- Top of a welded pedestal that carries a six-axis welding arm.
- Datum: the arm's waist axis, on the face where the arm stands; +y is the rear.
- The arm's foot is 384 mm across with cut corners, and has a connector box that reaches y = 214 mm.
- Its eight M12 screws come from above and reach 18 mm below the face, at (±162, ±124) and (±124, ±162).
- Two 10 × 24 mm dowels at (±165, 0) are held here and stand 11 mm proud.
- Below, a 220 × 140 mm box column is welded on, centred, with its long side along x.
- A 24 mm weld hose rises within 25 mm of the axis.
- Loads: 170 kg with the tool, a tipping moment of 1,500 N·m, and 1,500 N·m of twist when the arm meets its stop.
- Hands touch the edges. 100 a year.

Welding the column on will pull any plate out of flat, and the arm needs a true seat. So I start with 25.4 mm S235, plasma-cut to 570 mm square. After welding, the arm's footprint is milled down to 24 mm, with 2 mm of room round the foot. The dowel holes are reamed in the same job, 14 mm deep, and locate the jig for the threads.

The M12 threads run right through. The screws use 18 mm of them, one and a half diameters.

Under 1,500 N·m the screws on one side pull about 5.2 kN, some 73 mm outside the column. Over the column's 220 mm width that is 18 MPa, so the plate stays stiff without ribs.

An 80 mm hole lets the hose through with room for its bend. Eight 8.5 mm holes near the front and rear edges hold the plate while its edges are broken by 1 mm.

CAD program (FreeCAD, mm):

```python
"""Pedestal top. z = 0 is its underside; the face where the arm stands, the brief's datum, is at z = 24."""

import FreeCAD as App
import Part
from FreeCAD import Vector


def corners(x, y):
    return [(x, y), (-x, y), (-x, -y), (x, -y)]


def upright_edges(shape):
    return [e for e in shape.Edges if abs(e.Vertexes[0].Z - e.Vertexes[-1].Z) > 1e-6]


def level_edges(shape):
    return [e for e in shape.Edges if abs(e.Vertexes[0].Z - e.Vertexes[-1].Z) < 1e-6]


def drums(d, z0, z1, points=((0, 0),)):
    return [Part.makeCylinder(d / 2, z1 - z0, Vector(x, y, z0)) for x, y in points]


PLASMA_EDGE = 1
LIGHT_PRESS = 0.02
FOOT_PIN_D = 10
FOOT_PIN_SEAT = 13  # seat: how deep it is pressed in

FOOT_ACROSS = 384
FOOT_CUT = 62
FOOT_BOLTS = corners(162, 124) + corners(124, 162)
BOX_END = 214
FOOT_PINS = [(-165, 0), (165, 0)]
PED_TOP, PED_TOP_T, PED_TOP_HOLES, PED_PORT = 570, 25.4, corners(262, 262) + corners(228, 262), 80
PED_SEAT_T = 24  # the seat under the arm's foot is milled after welding


def footprint():
    """The arm's foot with its connector box, and 2 of room all round."""
    a, rear = FOOT_ACROSS / 2 + 2, BOX_END + 2
    half = [(a - FOOT_CUT, -a), (a, FOOT_CUT - a), (a, a - FOOT_CUT), (2 * a - FOOT_CUT - rear, rear)]
    points = [Vector(x, y, PED_SEAT_T) for x, y in half + [(-x, y) for x, y in half[::-1]]]
    pocket = Part.Face(Part.makePolygon(points + points[:1])).extrude(Vector(0, 0, PED_TOP_T - PED_SEAT_T))
    return pocket.makeFillet(10, upright_edges(pocket))


def pedestal_top_blank():
    blank = Part.makeBox(PED_TOP, PED_TOP, PED_TOP_T, Vector(-PED_TOP / 2, -PED_TOP / 2, 0))
    blank = blank.makeFillet(4, upright_edges(blank))
    return blank.makeChamfer(PLASMA_EDGE, level_edges(blank))


plate = pedestal_top_blank()
plate = plate.cut(drums(PED_PORT, 0, PED_TOP_T))
# corner holes
plate = plate.cut(drums(8.5, 0, PED_TOP_T, PED_TOP_HOLES))
# seat of the arm
plate = plate.cut(footprint())
# dowel pins
plate = plate.cut(drums(FOOT_PIN_D - LIGHT_PRESS, PED_SEAT_T - FOOT_PIN_SEAT - 1, PED_SEAT_T, FOOT_PINS))
# foot screws
plate = plate.cut(drums(12, 0, PED_SEAT_T, FOOT_BOLTS))

result = plate
Part.show(result)
```
